- Carries one rear wheel of a shopping basket, overhung from the basket's underside, and keeps the wheel on.
- Datum: outer face of the outer support, outboard positive.
- Supports: two PP cheeks, each 3.5 mm thick, 28 mm apart over their outer faces, with 5.9 mm holes. The axle must not turn in them or work out.
- Wheel: hub 24 mm long, bore 6.2 to 6.6 mm, needing about 0.75 mm of end play.
- Room: 30 mm outboard; 7 mm beyond the inner cheek, reached from below. It goes in from outboard.
- Load: 150 N upward, 12.5 mm outboard. Floors are often wet.
- 100,000 a year.

A 6.0 mm steel shank gives the wheel 0.2 mm of play at the tight end of its bore and is pressed 0.1 mm oversize into the cheeks. Since PP relaxes, the press fit alone won't surely keep it from turning, so a rolled straight knurl keys it into the outer cheek, from 25 to 28 mm under the head. The knurl is 6.1 mm over its crests, 0.2 mm more than the hole, and still passes the wheel's 6.2 mm bore. At the outer cheek the shank bends under 150 N x 12.5 mm = 1.9 N·m. With a section modulus of 19 mm³ at the knurl's 5.8 mm roots that is 98 MPa, which low-carbon C10C steel bears easily.

The piece is cold headed from wire, which forms the 11 x 2 mm head without cutting, and is then zinc plated against wet floors. The head is wider than the bore and keeps the wheel on.

The shank is 56.7 mm long under the head. Near its tip a rolled groove, 4.95 mm in diameter and 0.78 mm wide, takes a DIN 6799 size 5 clip behind the inner cheek, so the axle can't work out. Both ends have 0.5 mm chamfers, and the one at the tip leads it into the holes.

The part in CadQuery (millimetres):

```python
"""Axle, along Z with its head up. The origin, under the head, lies 24.75 mm outboard of the brief's datum."""

import cadquery as cq

END_PLAY = 0.5
WHEEL_Y = 109
HUB_L = 24
BORE = 6.2
AXLE_PLAY = 0.2
AXLE_HEAD = (11, 2)
AXLE_TIP = 3
AXLE_CHAMFER = 0.5
AXLE_CLIP = (5, 11, 0.7)  # E-clip DIN 6799 size 5
KNURL_Z = (25, 28)  # under the head, within the outer cheek
KNURL_D, KNURL_ROOT_D, KNURL_RIDGES = 6.1, 5.8, 38  # its crests pass the wheel's bore
HOUSING_L = 28


def clip_groove(root, outside, thickness):
    """Diameter and width of a DIN 6799 groove, inside its tolerance also when plated."""
    return root - 0.05, thickness + 0.08


AXLE_D = BORE - AXLE_PLAY
CHEEK_Y, HEAD_Y = WHEEL_Y - HUB_L / 2 - END_PLAY, WHEEL_Y + HUB_L / 2 + END_PLAY / 2
CLIP_Y = CHEEK_Y - HOUSING_L - END_PLAY / 2 - AXLE_CLIP[2]
GROOVE_D, GROOVE_W = clip_groove(*AXLE_CLIP)
AXLE_L = HEAD_Y - CLIP_Y + AXLE_TIP

groove = (
    cq.Workplane("XY")
    .workplane(offset=AXLE_TIP - AXLE_L)
    .circle(AXLE_D)
    .circle(GROOVE_D / 2)
    .extrude(GROOVE_W)
)

knurl = (
    cq.Workplane("XY")
    .workplane(offset=-KNURL_Z[1])
    .circle(KNURL_D / 2)
    .extrude(KNURL_Z[1] - KNURL_Z[0])
)

# V-shaped flutes between the ridges of the knurl
flutes = (
    cq.Workplane("XY")
    .workplane(offset=-KNURL_Z[1])
    .polarArray(KNURL_D / 2, 0, 360, KNURL_RIDGES)
    .polygon(4, KNURL_D - KNURL_ROOT_D)
    .extrude(KNURL_Z[1] - KNURL_Z[0])
)

axle = (
    cq.Workplane("XY")
    .circle(AXLE_HEAD[0] / 2)
    .extrude(AXLE_HEAD[1])
    .faces("<Z")
    .workplane()
    .circle(AXLE_D / 2)
    .extrude(AXLE_L)
    .faces("<Z or >Z")
    .edges()
    .chamfer(AXLE_CHAMFER)
    .cut(groove)
    .union(knurl)
    .cut(flutes)
)

result = axle
```
